The left control flap of a drone is a sandwich with thin, stiff faces. This is its filling. The datum is the inner end of the hinge line on the flap's upper surface: x runs along the hinge, y aft.

- The flap is 305 mm along the hinge and 41 mm in chord, and its ends are cut at 21°, along the line of flight.
- It swings 26° down and 30° up about its upper front edge. The wing's rear face is upright, 1 mm ahead of the hinge line.
- At the front the flap may be 7.5 mm thick.
- Both faces are 0.3 mm thick. A hinge strip, 0.5 mm thick, lies under the upper face back to y = 10.
- A control horn, 2 mm thick, passes right through from x 45, y 10.5 to x 51, y 25.4.
- The air load is up to 4 N. 400 a year, and as many mirrored.

With stiff faces to carry the bending, the core only has to hold them apart and stay light. Foam does that, and a router cuts the wedge from sheet.

The section is 5.7 mm deep near the front and 0.8 mm at the rear, where it stops at y = 39; the faces run on 2 mm and form the thin trailing edge.

The front face decides whether the flap can move. It starts 1 mm behind the hinge and leans back by 35°. When the flap goes 26° down, its lower corner swings toward the wing, and the lean still leaves 9°. An upright front would run into the wing.

A step 0.5 mm deep along the top, back to y = 10, takes the hinge strip, so that the upper face lies flat over strip and core. The horn's slot is 2 mm wide, the same as the horn, so the foam holds it upright while the glue sets.

The part in CadQuery (millimetres):

```python
"""Left elevon core."""

import math
import cadquery as cq

HINGE_AT, HINGE_SWEEP, ELEVON_TIP_X, ELEVON_CHORD = cq.Vector(209, 490, 34), 21, 494, 41
FACE_T = 0.3
TAPE_T = 0.5
TAPE_LAP = 10
ELEVON_T = 6.5
ELEVON_BEVEL = 35
ELEVON_L = (ELEVON_TIP_X - HINGE_AT.x) / math.cos(math.radians(HINGE_SWEEP))
CORE_FRONT, CORE_REAR, CORE_EDGE = 1, 39, 0.8
CORE_HEEL = (CORE_FRONT + (ELEVON_T - FACE_T - TAPE_T) * math.tan(math.radians(ELEVON_BEVEL)), -ELEVON_T)
CORE = ((CORE_FRONT, -FACE_T - TAPE_T), (TAPE_LAP, -FACE_T - TAPE_T), (TAPE_LAP, -FACE_T), (CORE_REAR, -FACE_T), (CORE_REAR, -FACE_T - CORE_EDGE), CORE_HEEL)
HORN_X = 247.5
HORN_T = 2
HORN_TAB = (516, 532)


def raked(y0, y1):
    """A strip along the hinge whose ends run fore and aft."""
    rake = math.tan(math.radians(HINGE_SWEEP))
    return [(x + y * rake, y) for x, y in ((0, y0), (ELEVON_L, y0), (ELEVON_L, y1), (0, y1))]


def horn_slot():
    """The slot that takes the horn's tab."""
    return (
        cq.Workplane("XY")
        .transformed(rotate=(0, 0, -HINGE_SWEEP))
        .center(HORN_X - HINGE_AT.x, sum(HORN_TAB) / 2 - HINGE_AT.y)
        .slot2D(HORN_TAB[1] - HORN_TAB[0] + HORN_T, HORN_T, 90)
        .extrude(-10)
    )


def make_elevon_core():
    plan = cq.Workplane("XY").polyline(raked(-1, ELEVON_CHORD)).close().extrude(-10)
    return (
        cq.Workplane("YZ")
        .polyline(CORE)
        .close()
        .extrude(ELEVON_L + 30)
        .intersect(plan)
        .cut(horn_slot())
    )


result = make_elevon_core()
```
